An overhead robot track rests on three floor columns. This part is the spacer between a column's top and the flange that carries the beam.

- Below: a 300 × 300 × 10 column tube with 25 mm corners, closed by a 10 mm plate, 320 square, with a 120 mm hole.
- Above: a flange 600 × 300 × 20 whose underside must stand 232 mm over that plate. Its M12 screws enter from below at 187.5 and 262.5 mm to each side of the column's axis, and a key must reach them.
- A 15 mm gusset, 190 mm high, is welded to each side that faces along the beam, under the flange.
- Load: about 13 kN down. When the carriage hits an end stop, 12 kN acts along the beam, 577 mm above the part's lower end.
- Dry hall; 120 a year.

The load is small for any tube that fits here, so alignment decides the section. I repeat the column's 300 × 300 × 10 tube. Its walls then stand on the column's walls, and the force passes straight through the 10 mm plate instead of bending it.

The end stop gives 12 kN × 0.577 m = 6.9 kN m. With a section modulus of about 1.0 × 10⁶ mm³ that is 7 MPa, and the 13 kN adds little more than 1 MPa. The sides stand 150 mm from the axis, so the nearest M12 heads, 18 mm across, stay 28 mm clear.

It is a plain saw cut, 232 mm long, in S235, which welds easily to the plates and gussets. It needs no holes, and it is painted after welding with the rest of the column.

The model, in build123d:

```python
"""Head tube."""

from build123d import *

BEAM_Z = (2825, 2597, 2440)
BEAM = 300  # square hollow section
BEAM_R = 25
TUBE = 300
TUBE_WALL = 10
COLLAR_T = 10
TUBE_TOP = (2413, 2413, 2580)
FLANGE_T = 20
HEAD_Z = TUBE_TOP[0] + COLLAR_T
FLANGE_Z = BEAM_Z[0] - BEAM / 2 - FLANGE_T
length = FLANGE_Z - HEAD_Z
wall = TUBE_WALL
size = TUBE

with BuildPart() as p:
    with BuildSketch():
        RectangleRounded(size, size, BEAM_R)
        RectangleRounded(size - 2 * wall, size - 2 * wall, BEAM_R - wall, mode=Mode.SUBTRACT)
    extrude(amount=length)

result = p.part
```
